- A 75 W halogen lamp sits behind the air grille in an instrument's door. This part hides it from people in front, yet lets its cooling air in.
- Datum: x from the middle, z from the bench, depth forward from the bulkhead; mm.
- Lamp: 50 across, centred at x 0, z 425. The back of its socket reaches depth 43.5.
- Grille: slots from z 399 to 445 in the door's wall, whose inside is at depth 59 in the middle. Ribs behind the slots reach back to depth 51 at x ±63.5.
- Mounts: two door bosses with M4 threads, x ±45, z 388, ending at depth 49.
- A strap that stops the door is held by the screw at x 45, on top of this part.
- It swings with the door and must clear the socket.
- Annual quantity: 1,500.

Heat and light decide the material: the hot lamp's socket is 4 mm away, so this is 1.5 mm DC01 steel, which cannot soften there. A black powder coat reflects little light back to the grille.

- **Shape:** a flat plate, lasered, with 4 mm corner radii. Nothing here calls for a bend.
- **Size:** 140 x 72 mm, from z 380 to 452. It reaches 45 mm past the lamp on both sides, 7 mm above the top slot, and down to the bosses below the grille.
- **Air:** the plate stands 10 mm behind the door's wall in the middle and 2 mm behind the nearest ribs. Air enters through the slots and flows round its edges to the lamp.
- **Holes:** two of 4.5 mm for M4 screws, 8 mm above the lower edge. They lie below the slots, so the screws take no grille area.

The part in CadQuery (millimetres):

```python
"""Glare shield, drawn lying flat: x from the middle, y up from the brief's z 416, z forward from depth 47.5."""

import cadquery as cq


def grid(xs, ys):
    return [(x, y) for x in xs for y in ys]


def pm(half, middle=0):
    return middle - half, middle + half


THIN = 1.5
SHIELD = (140, 72)
SHIELD_Z = 416
SHIELD_BOSSES = grid(pm(45), (388,))
CLEAR = {2.5: 2.9, 3: 3.4, 4: 4.5, 5: 5.5, 6: 6.6}

t = THIN
r = 4
holes = [(x, z - SHIELD_Z) for x, z in SHIELD_BOSSES]
d = CLEAR[4]

result = (
    cq.Workplane("XY")
    .box(*SHIELD, t, centered=(True, True, False))
    .edges("|Z")
    .fillet(r)
    .faces(">Z")
    .workplane(origin=(0, 0, t))
    .pushPoints(holes)
    .hole(d)
)
```
